- Purpose: the common pivot of two gripper jaws, which each swing 13° in opposite senses. Datum: mid-plane of the jaws, z along the pivot.
- Rear cheek of the housing: 6.5 mm H7 bore from z = -5 to -2.075, with 0.3 mm × 45° chamfers at both ends. This cheek holds the axle.
- Jaws: two rings side by side between z = -2 and 2, bored 7 mm, each with 1.35 mm of straight bore.
- Front disc, fitted afterwards: a 7 mm blind seat from z = 2.175 to 3.1 steadies the free end. The disc's 5 mm central hole must continue through the axle.
- Entry is from the front only, through the rings, which may lie slightly out of line. Removal is by a push from the rear.
- Load: 44 N on each ring in use, about 320 N in a knock. Greased.
- Quantity: 1,500 a year.

The axle must grip one cheek, run freely in two rings and find its own depth. It is turned from tempered 42CrMo4 bar; foot, cone and journal are then ground, because their fits are hundredths of a millimetre.

The foot is 6.54 mm, a 0.04 mm press in its bore. The journal is 6.94 mm, which leaves 0.06 mm of play in the rings before they are anodised. The bearing pressure is 44 / (6.94 × 1.35) = 4.7 MPa.

Between them, a 45° cone draws the rings into line as it passes, then seats in the cheek's chamfer and sets the depth. The foot is the smaller end, so a push from the rear drives the axle out forwards.

The top ends at z = 3.0, 0.1 mm short of the disc's seat, so the two never fight over depth. The 5 mm hole also saves 1.2 g.

The model, in build123d:

```python
"""Axle."""

from math import radians, tan
from build123d import *

THICK = 10
LEAD = 0.3                  # lead-in of bores and spigots
LEAD_ANGLE = 30             # its slope where a press fit enters
SLOT = 4.15                 # leaves the jaws 0.1 of side play once both are anodised
FOOT_D = 6.5                # seat of the axle
HOLE_D = 5
PIVOT_D = 7
PIVOT_PLAY = 0.06           # 0.025 of it goes to the rings' anodising
AXLE_PRESS = 0.04           # interference of the ground foot in its H7 seat
END_PLAY = 0.1              # under the disc's spigot and over the axle
DISC_PROUD = 0.1
DISC_HOLE_L = 2             # the disc's share of the central hole


def rim(part, d, z):
    """The circular edge of this diameter at this height."""
    return part.edges().filter_by(GeomType.CIRCLE).filter_by(lambda e: abs(2 * e.radius - d) + abs(e.arc_center.Z - z) < 0.001)


TAPER = LEAD * tan(radians(LEAD_ANGLE))
DISC_TOP = THICK / 2 + DISC_PROUD
SEAT_Z = DISC_TOP - DISC_HOLE_L
AXLE_TOP = SEAT_Z - END_PLAY
JOURNAL_D = PIVOT_D - PIVOT_PLAY
CONE_Z = -SLOT / 2 - LEAD - FOOT_D / 2      # apex of the chamfer that the axle's shoulder seats in

foot, journal = (FOOT_D + AXLE_PRESS) / 2, JOURNAL_D / 2
with BuildPart() as axle:
    # A foot for the rear cheek, the journal of both jaws, and between them a cone, which draws the rings
    # into line as it passes and then seats in the cheek's chamfer
    with BuildSketch(Plane.XZ):
        Polygon((0, -THICK / 2), (foot - TAPER, -THICK / 2), (foot, LEAD - THICK / 2), (foot, CONE_Z + foot),
                (journal, CONE_Z + journal), (journal, AXLE_TOP - LEAD), (journal - TAPER, AXLE_TOP), (0, AXLE_TOP), align=None)
    revolve(axis=Axis.Z)
    Hole(HOLE_D / 2)
    chamfer(rim(axle, HOLE_D, -THICK / 2), LEAD)

result = axle.part
```
